- Carries a swivel castor under the frame of a driverless vehicle and passes the load from a post above into it.
- Datum: the floor, on the swivel axis.
- Castor: top plate 100 mm along travel × 90 mm across, its upper face 128 mm up, four M8 screws on 80 × 70 mm. Its wheels sweep a radius of 83 mm, up to 100 mm high.
- Base plate: upper face 49.5 mm up, with a 178 mm round opening on the axis.
- Post: 30 mm square steel tube, centred 5 mm outboard of the axis and cut to suit.
- A frame rail's face lies 90 mm inboard of the axis.
- Load: 2,650 N upward at the wheels, up to 25 mm off the axis as the castor trails.
- Indoors, dry. 300 a year.

The castor's plate must sit 78.5 mm above the base plate, with room for the wheels to swing below it. One strip of 8 mm S235, laser cut and bent to a U, does this without joints in the load path.

The legs stand 180 mm apart inside. That clears the 83 mm sweep by 7 mm and sets both feet on solid plate, just outside the 178 mm opening. The inside bend radius is 12 mm, which leaves 156 mm of flat for the 100 mm castor plate.

The post stands almost over the axis, so the top is bent mainly by the trail: 2,650 N × 25 mm = 66 N m. Across the 94 mm width, less two 8 mm holes, the section modulus is 78 × 8² / 6 = 832 mm³, which gives 80 MPa even if one side takes it all.

The 8 mm also gives the M8 screws a full diameter of thread. They are tapped after welding, so heat doesn't move them.

CAD program (FreeCAD, mm):

```python
"""Castor stool. The origin is on the swivel axis at the underside of the top, 128 mm above the floor; x runs along travel, z up."""

import FreeCAD as App
import Part
from FreeCAD import Vector

SIDES = (1, -1)  # signs of x and y
QUADRANTS = [(sx, sy) for sx in SIDES for sy in SIDES]


def mirrored(*points):
    """Each point in all four quadrants."""
    return [(sx * x, sy * y) for x, y in points for sx, sy in QUADRANTS]


SKIRT_Z = 45
SKIN_T = 1.5
BASE_Z, BASE_T = SKIRT_Z + SKIN_T, 3
BASE_TOP = BASE_Z + BASE_T
CASTOR_H = 128
CASTOR_SCREWS = mirrored((40, 35))
STOOL_T, STOOL_R, STOOL_SPAN, STOOL_W = 8, 12, 180, 94  # STOOL_R is the inside radius


def round_bends(piece, z, r):
    """Round the edges along y at height z."""
    edges = [e for e in piece.Edges
             if abs(e.CenterOfMass.y) < 1e-4 and abs(e.CenterOfMass.z - z) < 1e-4]
    return piece.makeFillet(r, edges)


def bore(piece, points, d, start, depth):
    """Plain holes along z in the piece, from start upward."""
    return piece.cut([Part.makeCylinder(d / 2, depth, Vector(x, y, start)) for x, y in points])


half, foot = STOOL_SPAN / 2 + STOOL_T, BASE_TOP - CASTOR_H
stool = Part.makeBox(2 * half, STOOL_W, STOOL_T - foot, Vector(-half, -STOOL_W / 2, foot))
stool = stool.cut(Part.makeBox(STOOL_SPAN, STOOL_W + 2, 1 - foot,
                               Vector(-STOOL_SPAN / 2, -STOOL_W / 2 - 1, foot - 1)))
stool = round_bends(stool, 0, STOOL_R)
stool = round_bends(stool, STOOL_T, STOOL_R + STOOL_T)
stool = bore(stool, CASTOR_SCREWS, 8, 0, STOOL_T)

result = stool
Part.show(result)
```
